- Job: carry one end of an upright terminal board in front of a transformer's core clamp. One is needed at each end, 1000 a year in all.
- Datum: the centre of a 6.6 mm hole in the clamp's lower flange, at the flange's top face. The flange is 4 mm steel. It is flat for 18 mm inward of the hole and ends 19 mm outward of it.
- Board: 6 mm laminate. Its back face is vertical, 44 mm outward of the datum, and its M6 bolt is 30 mm above the datum.
- Room: up to 25 mm to either side of the datum. Over the flange, nothing may stand higher than 17 mm, fasteners included.
- Load: an electrician may pull a cable outward with 100 N, 110 mm below the board bolt. Assume one bracket takes it all.
- The clamp hums at 120 Hz. The room is dry, at up to 40 °C.

Two faces at right angles have to be joined, one on the clamp flange and one behind the board. A plain angle does that with one bend. It is laser-cut from 4 mm S235, folded and painted, which needs no special tooling for 1000 a year.

The cable pull sets the thickness. The board levers on the upright leg, and the weakest section is at the board bolt, where 32 mm of width less a 6.6 mm hole leaves 25.4 mm. The stress there is 100 × 110 / (25.4 × 4² / 6) ≈ 160 MPa, against a yield of 235 MPa. Sheet of 3 mm would reach about 290 MPa and bend.

The foot is 56 mm long and the upright 42 mm high. Each runs 12 mm past its hole centre, so an M6 flange nut seats fully. Both holes lie well clear of the bend, which has a 4 mm inside radius, so folding does not distort them.

The holes are on the centreline, so the same bracket fits either end.

CAD program (CadQuery, mm):

```python
"""Board bracket.

The origin is at mid-width, where the plane of the board's back face (y = 0) meets that of the flange's top face (z = 0).
+Y points inward, toward the clamp, and Z up, so the brief's datum is at (0, 44, 0).
"""

import cadquery as cq

FRAME_T = 4
M6_HOLE = 6.6
SHELF_Z = 198
PAD_T = 10
TIE_Y = 64
BOARD_Y = -108
BRACKET_W = 32
BRACKET_L = 56
BRACKET_H = 42
BOARD_BOLT_Z = 242
LOWER_Z = SHELF_Z + PAD_T

# Section of bent sheet, anticlockwise from the top of its outer face
section = [
    (0, BRACKET_H),
    (0, 0),
    (BRACKET_L, 0),
    (BRACKET_L, FRAME_T),
    (FRAME_T, FRAME_T),
    (FRAME_T, BRACKET_H),
]

bracket = (
    cq.Workplane("YZ")
    .polyline(section)
    .close()
    .extrude(BRACKET_W / 2, both=True)
    .edges(cq.selectors.NearestToPointSelector((0, FRAME_T, FRAME_T)))
    .fillet(FRAME_T)
    .edges(cq.selectors.NearestToPointSelector((0, 0, 0)))
    .fillet(2 * FRAME_T)
)
bracket = (
    bracket.faces("<Z")
    .workplane(origin=(0, -TIE_Y - BOARD_Y, 0))
    .hole(M6_HOLE)
)
bracket = (
    bracket.faces("<Y")
    .workplane(origin=(0, 0, BOARD_BOLT_Z - LOWER_Z - FRAME_T))
    .hole(M6_HOLE)
)

result = bracket
```
